This pin carries the servo piston's motion to the swash plate below it and reports it to the regulator above. Heights are from the piston's axis.

The piston has a 25.00 mm cross hole and a flat at +20 mm. The pin goes in from above. At -40 mm it pushes on the inside of a hardened 24.00 mm bush. It leans up to 16.6 degrees to that bush, whose upper end is then 6.9 mm above this point. The push is 16.8 kN along the piston's travel, or 37.7 kN if the plate jams.

At +33 mm a 6 mm dowel, 26 mm long, lies across the travel. The regulator's 4 mm thick fork is lowered onto it blind, and its tips swing down to +19.8 mm. The casing's window is 28 mm wide, with a roof at +40 mm. Mineral oil, up to 95 °C; 3,000 a year.

Turned from 42CrMo4 and nitrided, for a tough core under a hard ball; shank and ball are then ground.

The pin leans in its bush, so it ends in a ball. At 23.95 mm this passes through the piston's hole. The shank is 24.97 mm, which leaves 0.03 mm for retaining compound. A 27 mm collar rests on the piston's flat, sets the height and still clears the 28 mm window.

The neck is 18.5 mm, which clears the bush's edge by about 0.3 mm at full lean. It blends into ball and shank with 2 mm radii. Bending there is 16.8 kN × 13 mm / 622 mm³ = 350 MPa. A jam would bring 790 MPa, near the core's yield, so that case needs a test.

The top is slit 4.4 mm wide for the fork, down to +19 mm, 0.8 mm below its tips. Chamfers widen the mouth to 8 mm to catch the fork. The dowel's hole is reamed to 5.99 mm, so that it grips.

CAD program (build123d, mm):

```python
"""Tilting pin, drawn upside down: z runs down from the ball's centre, which lies 40 mm below the piston's axis."""

from collections import namedtuple
from math import radians, sqrt, tan
from build123d import *

BARREL_D = 204
NECK_R = 2
LEAD_IN = 1.2
LEAD_ANGLE = 30
PIN_GRIP = 0.01
POINT, GUN_POINT = 0.5 / tan(radians(70)), 0.3  # length of a 140 degree drill's point and of a gun drill's, in diameters
PITCH_R = 52
ARM_Z = 95
ARM_BALL_D = 24
SERVO_Z = 135
SERVO_FLAT = 20
TILT_PIN_D, TILT_PIN_TOP, FORK_FLOOR_Z, FEEDBACK_Z = 25, 174, 154, 168
PIVOT_PIN_D = 6
FEEDBACK_THICK = 4
SQUEEZED, GROOVE_WIDTH = 0.78, 1.35
OUT = (1, 0, 0)
NEAR = (0, -1, 0)
STANDING = (Align.CENTER, Align.CENTER, Align.MIN)
SIDES = {"X": Plane.YZ, "Y": Plane.ZX, "Z": Plane.XY}
Turned = namedtuple("Turned", "outside inside grooves", defaults=((), ()))
Holes = namedtuple("Holes", "kind places way d depth pitch", defaults=(0,))  # drill, gun, ream, bore, sink, tap or lead
Gland = namedtuple("Gland", "places way ring")  # an O-ring's groove in a face
Pocket = namedtuple("Pocket", "side floor corners tool island floor_r", defaults=(0, 0))
Facing = namedtuple("Facing", "side floor")
Spigot = namedtuple("Spigot", "side floor d")  # a face round a spigot at the origin
Kidneys = namedtuple("Kidneys", "side floor arcs width tool floor_r", defaults=(0,))  # curved slots about the origin


def mouth_d(d):
    return d + 2 * LEAD_IN * tan(radians(LEAD_ANGLE))


def gland_sizes(ring):
    """Inner and outer diameter and depth of a groove in a face."""
    return ring[0], ring[0] + 2 * GROOVE_WIDTH * ring[1], SQUEEZED * ring[1]


def on_ball(r, z):
    """A point of a turned outline, on a ball about the origin."""
    return 2 * sqrt(r * r - z * z), z


def ball_end(r, neck, shoulder, top):
    """From a shoulder through a neck onto a ball about the origin."""
    z = -sqrt((r + NECK_R) ** 2 - (neck / 2 + NECK_R) ** 2)
    return [(neck + 2 * NECK_R, shoulder), (neck, shoulder + NECK_R, -NECK_R), (neck, z),
            (*on_ball(r, z * r / (r + NECK_R)), -NECK_R), (*on_ball(r, top), r)]


def land(d, start, end, edge=0.5):
    """A diameter with a chamfer at each end."""
    return [(d - 2 * edge, start), (d, start + edge), (d, end - edge), (d - 2 * edge, end)]


def plain(d, start, end):
    return [(d, start), (d, end)]


def box_corners(u0, v0, u1, v1, r=0):
    return [(u0, v0, r), (u1, v0, r), (u1, v1, r), (u0, v1, r)]


def facing(at, way):
    """A place with its z along way."""
    return Plane(origin=at, z_dir=way, x_dir=(-way[1] / way[0], 1, 0) if way[0] else OUT).location


def outline(corners):
    """Sketches a polygon with rounded corners."""
    with BuildSketch() as sketch:
        with BuildLine():
            Polyline([c[:2] for c in corners], close=True)
        make_face()
        for u, v, *radius in corners:
            if any(radius):
                fillet(sketch.vertices().sort_by_distance((u, v, 0))[0], radius[0])
    add(sketch.sketch)


def turn(shape):
    """Revolves a turned outline about z, less its grooves."""
    ends = [(0, shape.outside[0][1]), (0, shape.outside[-1][1])]
    runs = [[(d / 2, *rest) for d, *rest in run] for run in (shape.outside, shape.inside or ends)]
    with BuildSketch(Plane.XZ) as section:
        with BuildLine():
            for run in runs:
                for a, b in zip(run, run[1:]):
                    if len(b) == 3:
                        RadiusArc(a[:2], b[:2], -b[2])
                    else:
                        Line(a[:2], b)
            for end in (0, -1):
                Line(runs[0][end][:2], runs[1][end][:2])
        make_face()
        for d, start, end in shape.grooves:
            with Locations((d / 2, start)):
                Rectangle(d, end - start, align=Align.MIN, mode=Mode.SUBTRACT)
    revolve(section.sketch, Axis.Z)


def sketch_floor(cut):
    if isinstance(cut, Kidneys):
        for first, last in cut.arcs:
            with BuildLine(mode=Mode.PRIVATE) as path:
                CenterArc((0, 0), PITCH_R, first, last - first)
            SlotArc(path.wire(), cut.width)
    elif isinstance(cut, Spigot):
        Circle(BARREL_D)
        Circle(cut.d / 2, mode=Mode.SUBTRACT)
    else:
        outline(cut.corners)
        if cut.island:
            Circle(cut.island / 2, mode=Mode.SUBTRACT)


def recess(cut):
    """What is cut away above a floor."""
    plane = SIDES[cut.side[1]].offset(cut.floor)
    with BuildPart() as room:
        with BuildSketch(plane) as floor:
            sketch_floor(cut)
        extrude(floor.sketch, 200 if "+" in cut.side else -200)
        if getattr(cut, "floor_r", 0):
            fillet(room.faces().filter_by(plane).sort_by_distance(plane.origin)[0].edges(), cut.floor_r)
    return room.part


def machine(features):
    """Cuts a table of faces, pockets, glands and holes."""
    for cut in features.values():
        if isinstance(cut, Facing):
            split(bisect_by=SIDES[cut.side[1]].offset(cut.floor), keep=Keep.BOTTOM if "+" in cut.side else Keep.TOP)
        elif isinstance(cut, (Pocket, Spigot, Kidneys)):
            add(recess(cut), mode=Mode.SUBTRACT)
        elif isinstance(cut, Gland):
            inner, outer, depth = gland_sizes(cut.ring)
            with BuildSketch(*[facing(at, cut.way) for at in cut.places]) as mouth:
                Circle(outer / 2)
                Circle(inner / 2, mode=Mode.SUBTRACT)
            extrude(mouth.sketch, depth, mode=Mode.SUBTRACT)
        else:
            with Locations(*[facing(at, cut.way) for at in cut.places]):
                Cylinder(cut.d / 2, cut.depth, align=STANDING, mode=Mode.SUBTRACT)
                if cut.kind in ("drill", "gun", "tap"):
                    add(drill_shape(core_d(cut), core_depth(cut), GUN_POINT if cut.kind == "gun" else POINT), mode=Mode.SUBTRACT)
                elif cut.kind == "lead":
                    Cone(mouth_d(cut.d) / 2, cut.d / 2, cut.depth, align=STANDING, mode=Mode.SUBTRACT)


def drill_shape(d, depth, point):
    return Solid.make_cylinder(d / 2, depth) + Solid.make_cone(d / 2, 0, point * d, Plane.XY.offset(depth))


def core_d(hole):
    return round(hole.d - hole.pitch, 1)


def core_depth(hole):
    return hole.depth + 2 * hole.pitch


ARM_BALL_R, ARM_NECK_D, ARM_SHOULDER, COLLAR = ARM_BALL_D / 2 - 0.025, 18.5, -15, SERVO_Z + SERVO_FLAT - ARM_Z
TILTING_PIN = Turned(land(27, ARM_Z - TILT_PIN_TOP, -COLLAR) + plain(TILT_PIN_D - 0.03, -COLLAR, ARM_SHOULDER)
                     + ball_end(ARM_BALL_R, ARM_NECK_D, ARM_SHOULDER, 7))
FORK_SLOT, SLOT_MOUTH = FEEDBACK_THICK + 0.4, 8
TILTING_PIN_CUTS = {"fork slot": Pocket("-Z", ARM_Z - FORK_FLOOR_Z, box_corners(-20, -FORK_SLOT / 2, 20, FORK_SLOT / 2), 4),
                    "feedback pin": Holes("ream", [(0, 13.5, ARM_Z - FEEDBACK_Z)], NEAR, PIVOT_PIN_D - PIN_GRIP, 27)}

with BuildPart() as pin:
    turn(TILTING_PIN)
    machine(TILTING_PIN_CUTS)
    with BuildSketch(Plane.YZ):  # chamfers lead the fork into the slot
        with Locations((0, ARM_Z - TILT_PIN_TOP)):
            RegularPolygon(SLOT_MOUTH / 2, 4)
    extrude(amount=TILT_PIN_D, both=True, mode=Mode.SUBTRACT)

result = pin.part
```
